- Protects two thin leads, 2.2 mm each, where they leave the lower end of a hollow pan shaft and bend away sideways. The shaft turns 180 degrees each way; the leads' far ends stay still.
- The shaft's bore is 9.5, and a plug 7.8 × 4.5 must pass during assembly, and then one of 7.9 × 2.6 beside the first one's lead.
- It is carried by a hub whose flat end is level with the shaft's, within 0.2. The hub has M3 threads on a 25.4 mm square, in lobes that reach 22 from the axis.
- A fixed servo case stands 25.9 from the axis, and a metal lid lies 24.4 below the hub's face.
- No load but the leads' drag.
- Outdoors; 150 a year.

The leads rub here at every turn of the camera, so the edge that they cross should be smooth, wide and soft. A turned acetal disc with a rounded mouth does that, and needs no finish.

Its bore is 9.5 mm like the shaft's. The larger plug measures 9.0 across its corners, and the smaller one, pushed to one side, leaves 4.8 for the first lead, so whatever passes the shaft passes the guard. At the outer end a 2 mm flare opens the mouth to 13.5, and the leads turn away over that instead of over the shaft's end. The flare is a quarter round of 2 mm radius, which runs smoothly into the bore and the outer face. A plain 45 degree chamfer would leave two corners there for the leads to rub on.

The disc is 44 mm across, which just covers the hub's lobes and their threads, and it clears the servo by 3.9. At 4 mm thick it leaves 20 mm above the lid for the leads to bend.

It has 3.4 mm holes at all four threads. With so little load, two screws are enough.

The part in CadQuery (millimetres):

```python
"""Cable guard. The face against the hub lies on z = 0; z points down in use, toward the lid."""

import cadquery as cq

CLEAR = {2: 2.3, 3: 3.4, 4: 4.5, 5: 5.5, 6: 6.6, 8: 8.5}  # clearance holes by screw size
CORNERS = {"front left": (-1, -1), "front right": (1, -1), "rear left": (-1, 1), "rear right": (1, 1)}
HUB_PITCH = 25.4
HUB_SCREWS = [(sx * HUB_PITCH / 2, sy * HUB_PITCH / 2) for sx, sy in CORNERS.values()]
PAN_SHAFT_BORE = 9.5  # passes the camera's JST PH plug (7.8 x 4.5), and then the tilt servo's (7.9 x 2.6) beside that lead
GUARD_D, GUARD_T, GUARD_BORE, GUARD_FLARE = 44, 4, PAN_SHAFT_BORE, 2

guard = (
    cq.Workplane("XY")
    .circle(GUARD_D / 2)
    .circle(GUARD_BORE / 2)
    .extrude(GUARD_T)
    .faces(">Z")
    .edges(cq.selectors.RadiusNthSelector(0))
    .fillet(GUARD_FLARE)  # leads leave over this rounded flare
    .faces(">Z")
    .workplane(origin=(0, 0, GUARD_T))
    .pushPoints(HUB_SCREWS)
    .hole(CLEAR[3])
)

result = guard
```
